Operators teach a robot by leading it at two hand grips, one on each side of its wrist; design the grip. It stands on the flat end of a metal arm, 44 mm wide and 38 mm high, that has two M3 threads, 7 mm deep and 12 mm apart, across its middle. Key leads come out of a 6 mm hole, 10 mm from the middle toward the robot. Five stick-on membrane keys, 2.5 mm thick, must be in reach of the fingers: one of 22 x 14 mm with 4 mm corners on the end, one of 15 mm on each flank, and two of 9 mm on the side toward the robot. Each has a lead at its back. Hands push with up to 200 N at the outer end, and the fasteners should not show. It is 240 a year, for clean, dry hands or gloves.

With five recesses on four sides, a mould would need slides on three of them. At 240 a year I print the grip in PA12 and paint it.

It is 46 mm wide, 36 mm high and 40 mm long, with 8 mm edges and a rounded end, a short handful. It is hollow with 4 mm walls, so the key leads can spread out inside; their hole in the arm opens into this room. Through the middle runs a solid rib, 22 x 10 mm, which takes the screws' clamping without bending the walls.

The M3 x 35 heads seat 29.5 mm above the arm, so 5.5 mm of thread engages. A push of 200 N at 40 mm height is 8 Nm; over the 18 mm to the grip's edge this pulls each screw with about 220 N. The end key covers both screw holes. All keys lie in recesses 1.5 mm deep with 0.3 mm round them, so they stand out by 1 mm and can be felt. Small holes behind them pass the leads.

The model, in CadQuery:

```python
"""Grip. The origin is the middle of the arm's end; Z points away from the arm, -X toward the robot. Its screws lie under the end key."""

import cadquery as cq

CLEARANCE = {2: 2.4, 3: 3.4, 4: 4.5, 5: 5.5, 6: 6.6, 8: 9, 10: 11}
GRIP, GRIP_R = (40, 46, 36), 8
GRIP_SCREW_Y = 6
END_KEY = (22, 14)
SIDE_KEY = 15
TOP_KEY = 9
KEY_DEEP = 1.5
GRIP_SCREW_SEAT = GRIP[0] - KEY_DEEP - 9

length, width, height = GRIP

grip = (
    cq.Workplane("XY")
    .rect(height, width)
    .extrude(length)
    .edges("|Z")
    .fillet(GRIP_R)
    .faces(">Z")
    .edges()
    .fillet(GRIP_R - 2)
)

# The hollow leaves a boss for the grip screws
boss = cq.Workplane("XY").slot2D(2 * GRIP_SCREW_Y + 10, 10, 90).extrude(length - 5)
hollow = (
    cq.Workplane("XY")
    .rect(height - 8, width - 8)
    .extrude(length - 5)
    .edges("|Z")
    .fillet(GRIP_R - 4)
    .cut(boss)
)
grip = grip.cut(hollow)

# End key
end_key = (
    cq.Workplane("XY", origin=(0, 0, length - KEY_DEEP))
    .rect(END_KEY[1] + 0.6, END_KEY[0] + 0.6)
    .extrude(KEY_DEEP + 1)
    .edges("|Z")
    .fillet(4.3)
)
grip = grip.cut(end_key)

# A key on each flank
for flank in (">Y", "<Y"):
    grip = (
        grip.faces(flank)
        .workplane(origin=(0, 0, length / 2))
        .cboreHole(4, SIDE_KEY + 0.6, KEY_DEEP, depth=5)
    )

# Two keys on the side toward the robot
grip = (
    grip.faces("<X")
    .workplane(origin=(0, 0, length / 2))
    .pushPoints([(7, 0), (-7, 0)])
    .cboreHole(4, TOP_KEY + 0.6, KEY_DEEP, depth=5)
)

# Grip screws
grip = (
    grip.faces(">Z")
    .workplane(origin=(0, 0, 0))
    .pushPoints([(0, GRIP_SCREW_Y), (0, -GRIP_SCREW_Y)])
    .cboreHole(CLEARANCE[3], 6.2, length - GRIP_SCREW_SEAT)
)

# Small hole in the floor of the end key
grip = (
    grip.faces(">Z")
    .workplane(offset=-KEY_DEEP, origin=(-5.5, 0, 0))
    .hole(3, depth=6)
)

result = grip
```
